In a pool cleaner, dirty water rises through a flat duct into a lift-out filter basket. Whatever escapes between the two reaches the pump unfiltered. Design the seal for that joint.

- Duct mouth: cut level; bore 184.8 by 17.4 mm at the cut, with 4 mm corners, wall 1.7 mm, polypropylene. The duct leans 11° forward. It is pushed up through a close slot in the deck, so the seal goes on afterwards from above.
- Basket: a flat shelf comes down from above, 3.2 mm over the middle of the mouth, and rises 1 in 100 forward. Its opening is 184 by 17 mm.
- Room, from the middle of the mouth: a wall 16.9 mm behind, pegs 16.7 mm ahead.
- The mouldings scatter by some tenths of a millimetre in height.
- The basket is lifted out at every emptying, and must not have to be pressed down.
- Chlorinated water, 5 to 35 °C. 30,000 a year.

A seal that yields by tenths of a millimetre under the basket's own weight has to bend, not be squashed. So I use a thin lip, pressed in EPDM of 40 Shore A, which stands up to chlorine.

The lip is about 0.8 mm thick and flares outward as it rises, so the shelf folds it over instead of buckling it. Its edge follows the shelf's slope and stands 0.5 mm higher than the shelf all round. I expect about 2 N of closing force, to be tested.

Below, a skirt reaches 4 mm down the duct. It is moulded 0.15 mm too small on every side, which makes it lie close but doesn't hold it. On a length of 188 mm that is a stretch of 0.2%, which pulls with less than 0.1 N; pressed rubber of this length scatters by more, and on the long straight sides a stretched band doesn't press at all. Held by that alone, the cuff could come off when the basket is lifted out or the well is wiped. So I have it glued: the skirt is bonded to the duct all round, over its full 4 mm, with cyanoacrylate on a primer for polypropylene and EPDM. Once the primer is dry, the cuff is set in place without glue. Then the skirt is held off one side at a time, glue is run in behind it, and it is pressed on until it holds. A worn cuff has to be cut off before a new one is glued on. The bond is to be tested in chlorinated water at 35 °C. A ledge 0.8 mm thick rests on the duct's rim and sets the height. The ledge stops 0.3 mm short of the bore and leaves the flow free.

The part in FreeCAD (millimetres):

```python
"""Duct cuff. Its skirt is glued round the duct's mouth, as its stretch is too slight to hold it.
Its lip of 40 Shore A should shut under the basket's shelf with about 2 N, and takes up the scatter of the mouldings.
Drawn in the duct's own frame: z runs up the leaning duct, and the middle of the mouth lies at z = 182.4, so the level mouth appears tilted by 11 degrees."""

import math
import FreeCAD as App
import Part
from FreeCAD import Vector

BASE_Z = 13
INLET_Y = 72
INLET_HALF = 115
INLET_GAP = 24
FEED_Y = 107.5
FEED_HALF = 92
FEED_GAP = 17
DUCT_WALL = 1.7
DUCT_TOP, CUFF_DEEP, CUFF_LIP, CUFF_PRESS = 192, 4, 3.9, 0.5  # the cuff's lip is drawn unbent, into the basket's shelf
SHELF_Z = 195
BASKET_FRONT = (72, 90)


def oblong(x0, x1, y0, y1, r, z):
    """A level outline with rounded corners, at height z."""
    up = Vector(0, 0, 1)
    return Part.Wire([
        Part.makeLine(Vector(x0 + r, y0, z), Vector(x1 - r, y0, z)),
        Part.makeCircle(r, Vector(x1 - r, y0 + r, z), up, 270, 360),
        Part.makeLine(Vector(x1, y0 + r, z), Vector(x1, y1 - r, z)),
        Part.makeCircle(r, Vector(x1 - r, y1 - r, z), up, 0, 90),
        Part.makeLine(Vector(x1 - r, y1, z), Vector(x0 + r, y1, z)),
        Part.makeCircle(r, Vector(x0 + r, y1 - r, z), up, 90, 180),
        Part.makeLine(Vector(x0, y1 - r, z), Vector(x0, y0 + r, z)),
        Part.makeCircle(r, Vector(x0 + r, y0 + r, z), up, 180, 270),
    ])


def blend(*outlines):
    """A straight loft through the outlines."""
    return Part.makeLoft(list(outlines), True, True)


DUCT_LEAN = math.degrees(math.atan2(FEED_Y - INLET_Y, SHELF_Z - BASE_Z))
DUCT_PLACE = App.Placement(Vector(0, INLET_Y, BASE_Z), App.Rotation(Vector(1, 0, 0), -DUCT_LEAN))
DUCT_LONG = math.hypot(FEED_Y - INLET_Y, SHELF_Z - BASE_Z)


def duct_form(grow):
    """Along the duct's own axis: it narrows from the inlet to the basket's feed opening."""
    def level(z):
        t = z / DUCT_LONG
        x, y = INLET_HALF + (FEED_HALF - INLET_HALF) * t + grow, (INLET_GAP + (FEED_GAP - INLET_GAP) * t) / 2 + grow
        return oblong(-x, x, -y, y, 4 + grow, z)
    return blend(level(-8), level(DUCT_LONG + 8)).transformed(DUCT_PLACE.toMatrix())


def level_cut(z0, z1):
    return Part.makeBox(400, 300, z1 - z0, Vector(-200, -50, z0))


def cuff_form(*levels):
    """A loft through level outlines round the duct's mouth, each given by its height over the mouth and its distance from the bore."""
    t, lean = (DUCT_TOP - BASE_Z) / (SHELF_Z - BASE_Z), math.radians(DUCT_LEAN)
    x, y = INLET_HALF + (FEED_HALF - INLET_HALF) * t, (INLET_GAP + (FEED_GAP - INLET_GAP) * t) / 2

    def outline(z, g):
        middle = INLET_Y + (z - BASE_Z) * math.tan(lean)
        half = (y + g) / math.cos(lean)
        return oblong(-x - g, x + g, middle - half, middle + half, 4 + g, z)
    return blend(*(outline(DUCT_TOP + h, g) for h, g in levels))


def cuff_room():
    """All that lies under the lip's edge, which slopes with the shelf."""
    root = BASKET_FRONT[1] + 0.5
    points = [(root, DUCT_TOP - 10), (140, DUCT_TOP - 10), (140, SHELF_Z + 0.5), (root, SHELF_Z)]
    side = Part.makePolygon([Vector(-120, y, z + CUFF_PRESS) for y, z in points + points[:1]])
    return Part.Face(side).extrude(Vector(240, 0, 0))


# built upright, with the mouth level
cuff = cuff_form((-CUFF_DEEP, 3.2), (0, 3.3), (CUFF_LIP, 5.4))
cuff = cuff.cut(cuff_form((-CUFF_DEEP, 0.3), (0.8, 0.3)))
cuff = cuff.cut(cuff_form((0.8, 2.8), (CUFF_LIP, 4.55)))
cuff = cuff.cut(duct_form(DUCT_WALL - 0.15).common(level_cut(DUCT_TOP - CUFF_DEEP - 1, DUCT_TOP)))
cuff = cuff.common(cuff_room())

# into the duct's own frame
result = cuff.transformed(DUCT_PLACE.inverse().toMatrix())
Part.show(result)
```
